- Job: keep an open-topped, welded aluminium body from twisting when a safety rope jerks it sideways.
- The rope pulls with 3,200 N, 164 mm above the body's underside: 525 N m. Assume that all of it passes through this part as torsion.
- Datum: middle of the body, heights from the floor's upper face. The floor is a flat 2 mm sheet. The side walls' inner faces are at y = ±275.
- Room along the body: from x = -129, behind the battery's rail, to x = 20, where the electronics begin.
- Room upwards: cables up to 7 mm thick cross with their middles 55 mm above the floor.
- Condensate on the floor must be able to pass from one side to the other.
- 200 a year, welded in before painting.

Torsion decides the shape. An open channel of 2 mm sheet would see about 2,200 MPa under 525 N m. Welded to the floor along both legs, the same channel becomes a closed box around 82 x 50 = 4,100 mm², and the shear falls to 525,000 / (2 x 4,100 x 2) = 32 MPa.

So the part is a U, 84 mm wide and 50 mm high, in 2 mm 5052. The height stays 1.5 mm under the crossing cables, and the width leaves room for them to drop on both sides. It is 550 mm long and meets both side walls, where its ends are welded too.

It is laser-cut and bent twice with a 2 mm inside radius. 5052 bends at that radius and welds well to the floor.

A half-round notch of 5 mm radius at the middle of each leg lets condensate through and vents the box while it is welded.

The model, in OpenSCAD:

```openscad
// Cross member. It stands on z = 0, and runs from side plate to side plate. Its middle, x = 0 here, goes to x = -30 in the body.

$fn = 96;

TUB_Y = 280;
SIDE_T = 5;
INNER_Y = TUB_Y - SIDE_T;
CROSS_W = 84;
CROSS_H = 50;
CROSS_T = 2;
CROSS_VENT = 10;  // a notch in each leg vents the channel and lets condensate through
eps = 0.01;

// A rectangle on y = -below, up to y = height, with its upper corners rounded.
module arch(width, height, radius, below = 0) {
    hull() {
        for (side = [-1, 1])
            translate([side * (width / 2 - radius), height - radius])
                circle(r = radius);
        translate([-width / 2, -below])
            square([width, height - radius + below]);
    }
}

// Section of a bent sheet, open at the bottom; radius is the bends' inner one.
module strip(width, height, thickness, radius) {
    difference() {
        arch(width, height, radius + thickness);
        arch(width - 2 * thickness, height - thickness, radius, below = eps);
    }
}

difference() {
    rotate([90, 0, 0])
        linear_extrude(height = 2 * INNER_Y, center = true)
            strip(CROSS_W, CROSS_H, CROSS_T, CROSS_T);
    rotate([90, 0, 90])
        cylinder(d = CROSS_VENT, h = 2 * CROSS_W, center = true);
}
```
